This is the elbow body of a palletizing robot, 300 a year, which joins the elbow drive to the forearm and houses cables and a drive shaft. From the elbow axis and the arm's mid-plane, it meets the elbow gearbox 95 mm to one side (166 mm spigot, 45 deep, sixteen M8 on 188 mm) and its motor 96 mm to the other (110 mm pilot, four M8 on 145); the roll motor 145 mm behind and 46 below (70 mm pilot, four M6 on 90); the forearm's gear case 500 mm ahead (56 mm spigot, six M8 on 96, with a 40 mm coupling 46 mm below centre); and a hose plate 112 mm above, with four M8 and a 30 mm cable grommet. A plastic cover closes the rear face on four M6, 136 mm apart across and 150 mm in height. The elbow's peak torque is 2500 N m, two crash cups 129 mm from the axis push with up to 35 kN, and the link arm passes 129 mm from the mid-plane, with a stop lug that reaches in to 95 mm between 108 and 150 mm from the axis.

Drives meet this body on four sides, and a shaft and cables run through it, so it becomes one hollow casting. A356 keeps the moving mass low, and 300 a year suits a sand mould with one core.

The section is a rounded box at the elbow, where the gearbox needs room, and a 168 mm round towards the nose. Walls are 7 mm. If the full 2500 N m bent the round part, it would see 2 500 000 / 136 800 = 18 MPa. A crash is harder: a cup's 35 000 N at 129 mm adds 4515 N m, and if the drive brakes fully as well, the part sees 7 015 000 / 136 800 = 51 MPa. A356 in the T6 state yields at about 165 MPa, so the wall serves casting and stiffness more than strength.

The core leaves through the motor openings, the nose and a round window at the rear, which also lets cables out. It also forms a handle under the roof, where cables are tied clear of the shaft.

Each crash cup stands on a buttressed lug, and the wall behind both is thickened. The seats of elbow gearbox and motor are ground in line, because one shaft joins them.

The part in CadQuery (millimetres):

```python
"""Arm housing."""

import math
import cadquery as cq

DRILL_POINT = 140


class Holes:
    """Like holes; each place lies at a mouth and looks out of it."""

    def __init__(self, places, d, depth, kind="drill", point=DRILL_POINT):
        self.places = places
        self.d = d
        self.depth = depth
        self.kind = kind  # drill, tap or ream
        self.point = point


class Seat:
    """A machined bore with a flat floor."""

    def __init__(self, place, d, depth, fit=True):
        self.place = place
        self.d = d
        self.depth = depth
        self.fit = fit  # H7, with a chamfered mouth


class Flat:
    """A faced pad: a round of this diameter, or a strip of this length and width."""

    def __init__(self, place, size, width=0):
        self.place = place
        self.size = size
        self.width = width


class Stop:
    """An end stop in the gap between two links: the link arm's lug, between two radii, strikes a buffer on a steel cup that folds."""

    def __init__(self, inner, outer, gap, aside, cup, long, buffer):
        self.inner = inner
        self.outer = outer
        self.gap = gap
        self.aside = aside  # degrees from the link arm's line to its lug
        self.cup = cup
        self.long = long
        self.buffer = buffer


class Servo:
    def __init__(self, pilot, pcd):
        self.pilot = pilot
        self.pcd = pcd


class Cycloidal:
    def __init__(self, pilot, depth, pcd):
        self.pilot = pilot
        self.depth = depth
        self.pcd = pcd


def turn(axis, degrees):
    return cq.Location((0, 0, 0), axis, degrees)


UP = cq.Location()
LEFT, RIGHT = turn((1, 0, 0), -90), turn((1, 0, 0), 90)
FRONT, BACK = turn((0, 1, 0), 90), turn((0, 1, 0), -90)


def at(x, y, z, looking=UP):
    return cq.Location((x, y, z)) * looking


def polar(r, degrees):
    return r * math.cos(math.radians(degrees)), r * math.sin(math.radians(degrees))


def ring(place, pcd, count, start=None):
    """Places on a bolt circle; they straddle the x axis unless a start angle is given."""
    first = 180 / count if start is None else start
    return [place * at(*polar(pcd / 2, first + 360 * k / count), 0) for k in range(count)]


def sunk(place, by):
    return place * at(0, 0, -by)


G18 = 9.728  # pipe thread G1/8, ISO 228
PITCH = {6: 1, 8: 1.25, G18: 0.907}
TAP_DRILL = {6: 5, 8: 6.8, G18: 8.8}
LEAD_IN = 0.6
LUG_CLEAR, LINK_LUG_SPREAD, OVERRUN = 5, 10, 1.5  # a buffer meets the lug so many degrees past the end of the travel
CRUSH_RIM = 3
CRUSH_SHARE = 0.6
DRAFT = 2
STOCK = 3  # on cast faces that are machined
STOCK_MOST = 10


def gauge_holes(*places):
    """Mastering: each axis has a reamed hole on either side of its joint, and a two-pin gauge enters both at the reference angle."""
    return Holes(list(places), 6, 8, "ream", 118)


def ports(places, depth):
    """Passages for lubricant, tapped Rp1/8 for a taper plug."""
    return [Holes(places, TAP_DRILL[G18], depth), Holes(places, G18, 11, "tap")]


def cup_feet(seat, stop, first, last):
    """Where the two cups stand that end the way of the link arm's lug from the angle first to the angle last; each is square to it at half stroke."""
    r, long = (stop.inner + stop.outer) / 2, stop.long + stop.buffer
    half = CRUSH_SHARE * long / 2
    beyond = OVERRUN + LINK_LUG_SPREAD + math.degrees(math.atan2(half, r - stop.cup / 2 - CRUSH_RIM))
    return [
        sunk(
            seat
            * turn((0, 0, 1), angle + side * beyond)
            * at(r, -side * half, stop.gap / 2 - 2)
            * turn((1, 0, 0), side * (90 - DRAFT)),
            long,
        )
        for side, angle in ((-1, first), (1, last))
    ]


A3_SHUT = 35
A3_OPEN = 190
SERVO_130 = Servo(110, 145)
SERVO_80 = Servo(70, 90)
RV3 = Cycloidal(166, 45, 188)
CASE_BOLTS = 16
COUPLING_D = 40
A3_STOP = Stop(108, 150, 34, 22.5, 28, 58, 5)
ARM_REAR, ARM_FRONT, ARM_TOP, ARM_WALL, A3_FACE, A3_PAD = -145, 500, 112, 7, 95, 96
ARM_ROWS = [
    (ARM_REAR - STOCK_MOST, -152, 101, 90, 4),
    (0, -142, 106, 90, 4),
    (130, -122, 100, 90, 3.4),
    (300, -91, 88, 87, 2.3),
    (400, -84, 84, 84, 2),
    (ARM_FRONT + STOCK_MOST, -82, 82, 82, 2),
]
ARM_ROOM = (ARM_REAR + 16, ARM_FRONT - 20)
A3_BARREL_R, A3_CUP_BACK, A3_PAD_R, ARM_PAD = 109, 34, 88, (270, 124)
A3_SEAT, A3_MOTOR = at(0, A3_FACE, 0, LEFT), at(0, -A3_PAD, 0, RIGHT)
A4_MODULE, A4_GEAR_TEETH, A4_PINION_TEETH = 1, 61, 31
A4_CENTRES = A4_MODULE * (A4_GEAR_TEETH + A4_PINION_TEETH) / 2
A4_MOTOR = at(ARM_REAR, 0, -A4_CENTRES, BACK)
ARM_NOSE = at(ARM_FRONT, 0, 0, FRONT)
ARM_HANDLE = at(30, 0, 62)  # the wrist's cables are tied under it, clear of the drives
REAR_WINDOW = (0, 50, 64)  # y, z, diameter
ARM_EARTH = at(ARM_REAR, 54, 16, BACK)
ELBOW_CUPS = cup_feet(A3_SEAT, A3_STOP, A3_SHUT - A3_STOP.aside, A3_OPEN - A3_STOP.aside)
ARM_BUTTRESSES = [[(side * x, z) for x, z in ((130, 110), (56, 110), (56, 60))] for side in (1, -1)]  # x and z behind each cup
BUTTRESS_BED = (at(0, 66, 70, LEFT), 280, 110)  # the wall is thicker under both
ARM_CUP_TAPS = Holes(ELBOW_CUPS, 8, 17, "tap")
ELBOW_PORT = at(0, 48, ARM_TOP)  # grease outlet behind the reducer
ARM_GAUGE = gauge_holes(at(0, 84, 106.5))
COVER_SCREWS = [at(ARM_REAR, y, z, BACK) for y in (-68, 68) for z in (52, -98)]
CASE_SCREWS = ring(ARM_NOSE, 96, 7, 0)[1:]  # the seventh place is the pinion's
TOP_PLATE_SCREWS = [at(x, y, ARM_TOP) for x, y in ((-120, -48), (-70, 48), (115, -48), (60, 48))]
GLAND_AT, GLAND_HOLE = at(-78, -40, ARM_TOP), 30
ARM_CUTS = [
    Flat(A3_SEAT, 213),
    Seat(A3_SEAT, RV3.pilot, RV3.depth + 3),
    Seat(sunk(A3_SEAT, RV3.depth - 1), RV3.pilot - 10, 4, False),
    Seat(sunk(A3_SEAT, RV3.depth + 3), 38, 14, False),
    Seat(sunk(A3_SEAT, RV3.depth + 3), 47, 8),
    Holes(ring(A3_SEAT, RV3.pcd, CASE_BOLTS), 8, 20, "tap"),
    Flat(A3_MOTOR, 182),
    Seat(A3_MOTOR, SERVO_130.pilot, 8),
    Holes(ring(A3_MOTOR, SERVO_130.pcd, 4), 8, 15, "tap"),
    Flat(at(0, 0, ARM_TOP), ARM_PAD[0] + 20, ARM_PAD[1] + 20),
    Holes(TOP_PLATE_SCREWS, 8, 18, "tap"),
    Seat(GLAND_AT, GLAND_HOLE, 30, False),
    *ports([ELBOW_PORT], 35),
    Flat(at(ARM_REAR, 0, -22, BACK), 270, 200),
    Seat(A4_MOTOR, SERVO_80.pilot, 17),
    Holes(ring(A4_MOTOR, SERVO_80.pcd, 4), 6, 14, "tap"),
    Holes([*COVER_SCREWS, ARM_EARTH], 6, 14, "tap"),
    Flat(ARM_NOSE, 176, 176),
    Seat(ARM_NOSE, 56, 21),
    Seat(ARM_NOSE * at(A4_CENTRES, 0, 0), COUPLING_D + 2, 21, False),
    Holes(CASE_SCREWS, 8, 24, "tap"),
]


def spun(points, place=UP):
    """Revolves the outline (radius, height) about the z of place."""
    solid = cq.Workplane("XZ").polyline(points).close().revolve(360, (0, 0, 0), (0, 1, 0)).val()
    return cq.Workplane(obj=solid.moved(place))


def closed(points):
    """An outline (radius, height) taken to the axis at both ends."""
    return [(0, points[0][1])] * bool(points[0][0]) + list(points) + [(0, points[-1][1])] * bool(points[-1][0])


def rod(d, z0, z1, place=UP, draft=0):
    """A cylinder along the z of place; with draft it narrows from z0 to z1."""
    return spun(closed([(d / 2, z0), (d / 2 - abs(z1 - z0) * math.tan(math.radians(draft)), z1)]), place)


def prism(outline, place, high, draft=0):
    return cq.Workplane(cq.Plane(place)).placeSketch(outline).extrude(high, taper=draft)


def rounded(points, radius):
    wire = cq.Wire.makePolygon([cq.Vector(x, y, 0) for x, y in points], close=True)
    return cq.Sketch().face(wire).vertices().fillet(radius)


def oblong(length, width, radius):
    return cq.Sketch().rect(length, width).vertices().fillet(radius)


def gable(place, length, width):
    """Trims the stock on a face that stands across the parting to a ridge, so that both mould halves draw."""
    rise = width / 2 * math.tan(math.radians(1.1))
    wedge = (
        cq.Workplane("YZ")
        .polyline([
            (-width / 2, STOCK - 1),
            (0, STOCK - 1 + rise),
            (width / 2, STOCK - 1),
            (width / 2, 2 * STOCK_MOST),
            (-width / 2, 2 * STOCK_MOST),
        ])
        .close()
        .extrude(length / 2, both=True)
    )
    return cq.Workplane(obj=wedge.val().moved(place))


def buttresses(body, feet, backs, stop, seat):
    """The lugs behind the cups rise from the parting, spread along the reducer's barrel on both sides, and clear its flange."""
    high = seat.toTuple()[0][1] + stop.gap - LUG_CLEAR
    half = stop.cup / 2
    for side, foot, back in zip((-1, 1), feet, backs):
        root = foot * at(0, -side * foot.toTuple()[0][1] / math.cos(math.radians(DRAFT)), 0)
        flank = []
        for across, behind in ((-half - 29, 14), (-half - 5, 0), (half + 9, 0)):
            x, _, z = (root * at(across, 0, behind)).toTuple()[0]
            flank.append((x, z))
        body = body.union(prism(rounded([(x, -z) for x, z in flank + back], 8), LEFT, high, DRAFT))
    return body.cut(rod(2 * stop.inner, STOCK, stop.gap, seat, -DRAFT))


def point_of(d, angle=DRILL_POINT):
    return d / 2 / math.tan(math.radians(angle / 2))


def pilot_of(holes):
    """Diameter and full depth of the drill that makes or starts these holes."""
    if holes.kind == "tap":
        return TAP_DRILL[holes.d], holes.depth + 2 * PITCH[holes.d]
    return (holes.d - 0.2, holes.depth + 0.5) if holes.kind == "ream" else (holes.d, holes.depth)


def cutters(cut):
    """What a flat, seat or set of holes takes away."""
    if isinstance(cut, Holes):
        d, depth = pilot_of(cut)
        pilot = [(d / 2, -cut.depth), (d / 2, -depth)] * (d != cut.d)
        drill = spun(closed([(cut.d / 2, 0.5), (cut.d / 2, -cut.depth)] + pilot + [(0, -depth - point_of(d, cut.point))])).val()
        return cq.Workplane().newObject([drill.moved(place) for place in cut.places])
    if isinstance(cut, Seat):
        r = cut.d / 2
        return spun(closed([(r, -cut.depth)] + ([(r, -LEAD_IN), (r + LEAD_IN, 0)] if cut.fit else [(r, 0)])), cut.place)
    if cut.width:
        return cq.Workplane(cq.Plane(cut.place)).rect(cut.size, cut.width).extrude(STOCK_MOST)
    return rod(cut.size, 0, STOCK_MOST, cut.place)


def machined(body, *features):
    for cut in sorted(features, key=lambda cut: isinstance(cut, Holes)):
        body = body.cut(cutters(cut), clean=False)
    return body


def last_up_to(values, limit):
    """The index of the last of these rising values that is not over the limit."""
    return sum(value <= limit for value in values) - 1


def section(x, z0, z1, half, n):
    """A superellipse across x: z0 to z1 on the parting at y = 0, half to each side of it, both sides drafted."""
    middle, reach, edges = (z0 + z1) / 2, (z1 - z0) / 2, []
    lean = half * math.tan(math.radians(DRAFT))
    turns = [k * math.pi / 400 for k in range(401)]
    rise = [math.sin(t) ** (2 / n) if 0 < k < 400 else 0 for k, t in enumerate(turns)]
    for high in (half, -half):
        fine = [
            cq.Vector(x, high * r, middle + (reach - lean * r) * math.copysign(abs(math.cos(t)) ** (2 / n), math.cos(t)))
            for t, r in zip(turns, rise)
        ]
        run = [0]
        for a, b in zip(fine, fine[1:]):
            run.append(run[-1] + (b - a).Length)
        points = [fine[0]]
        for k in range(1, 12):
            s = run[-1] * k / 12
            i = last_up_to(run, s)
            points.append(fine[i] + (fine[i + 1] - fine[i]) * ((s - run[i]) / (run[i + 1] - run[i])))
        points.append(fine[-1])
        ways = [cq.Vector(0, way * high, -lean).normalized() * (run[-1] / 12) for way in (1, -1)]
        edges.append(cq.Edge.makeSpline(points, tangents=ways, parameters=list(range(13)), scale=False))
    return cq.Wire.assembleEdges(edges)


def row_at(rows, x):
    """The row at x, on curves that pass through the given rows and never overshoot them."""
    rates = [[(v - u) / (b[0] - a[0]) for u, v in zip(a, b)] for a, b in zip(rows, rows[1:])]
    slopes = [rates[0], *([2 * p * q / (p + q) if p * q > 0 else 0 for p, q in zip(a, b)] for a, b in zip(rates, rates[1:])), rates[-1]]
    k = min(max(last_up_to([row[0] for row in rows], x), 0), len(rows) - 2)
    h = rows[k + 1][0] - rows[k][0]
    t = (x - rows[k][0]) / h
    return [
        (1 + 2 * t) * (1 - t) ** 2 * a + t * (1 - t) ** 2 * h * p + t * t * (3 - 2 * t) * b + t * t * (t - 1) * h * q
        for a, b, p, q in zip(rows[k], rows[k + 1], slopes[k], slopes[k + 1])
    ]


def skin(rows, wall=0, span=None, count=16):
    """A smooth solid along x through rows; with wall, the room inside it."""
    x0, x1 = span or (rows[0][0], rows[-1][0])
    cuts = [row_at(rows, x0 + (x1 - x0) * (k / (count - 1))) for k in range(count)]
    return cq.Workplane(obj=cq.Solid.makeLoft([section(x, z0 + wall, z1 - wall, half - wall, n) for x, z0, z1, half, n in cuts]))


def arm_housing_pattern():
    pads = [
        prism(oblong(ARM_PAD[0], 60, 8), looking * at(0, flip * (ARM_TOP + STOCK + 2 - 30), 0), ARM_PAD[1] / 2, DRAFT)
        for looking, flip in ((LEFT, -1), (RIGHT, 1))
    ]
    arm = (
        pads[0]
        .union(pads[1])
        .union(skin(ARM_ROWS))
        .cut(gable(at(ARM_REAR, 0, 0, BACK), 400, 200))
        .cut(gable(ARM_NOSE, 200, 200))
        .union(rod(2 * A3_BARREL_R, -A3_FACE, STOCK, A3_SEAT, DRAFT))
        .union(rod(2 * A3_PAD_R, -50, STOCK, A3_MOTOR, DRAFT))
    )
    arm = buttresses(arm, ELBOW_CUPS, ARM_BUTTRESSES, A3_STOP, A3_SEAT)
    return arm.cut(rod(RV3.pilot - 2 * STOCK, STOCK + 1, -RV3.depth, A3_SEAT, DRAFT))


def arm_housing_core():
    y, z, d = REAR_WINDOW
    core = (
        skin(ARM_ROWS, ARM_WALL, ARM_ROOM)
        .cut(spun(closed([(88, A3_CUP_BACK), (93, A3_CUP_BACK + 5), (93, 58), (104, 66), (104, A3_FACE)]), LEFT))
        .cut(prism(oblong(*BUTTRESS_BED[1:], 25), BUTTRESS_BED[0], A3_FACE / 3, -30))
        .cut(rod(2 * A3_PAD_R - 6, 0, -24, A3_MOTOR, 10))
        .cut(rod(26, 0, -30, ELBOW_PORT, 3))
    )
    for screw in TOP_PLATE_SCREWS:
        core = core.cut(rod(26, 0, -26, screw, 5))
    core = core.cut(tie_handle(ARM_HANDLE, 60))
    for place, across in ((A3_MOTOR, 104), (A4_MOTOR, 62), (at(ARM_REAR, y, z, BACK), d), (ARM_NOSE, 48)):
        core = core.union(core_print(across, place))
    return core


def tie_handle(place, span):
    """A handle that hangs from the roof of a cored room; place is the middle of its underside."""
    middle = place * at(0, 5, 60, RIGHT)
    return prism(oblong(span + 24, 120, 16), middle, 10).cut(prism(oblong(span, 100, 6), middle, 10))


def core_print(d, place, inside=30):
    """A core's round print, which passes out through the wall at place."""
    return spun([(0, -inside), (d / 2, -inside), (d / 2, 0), (d / 2 - 2, 45), (0, 48)], place)


casting = arm_housing_pattern().cut(arm_housing_core())

result = machined(casting, *ARM_CUTS, ARM_GAUGE, ARM_CUP_TAPS)
```
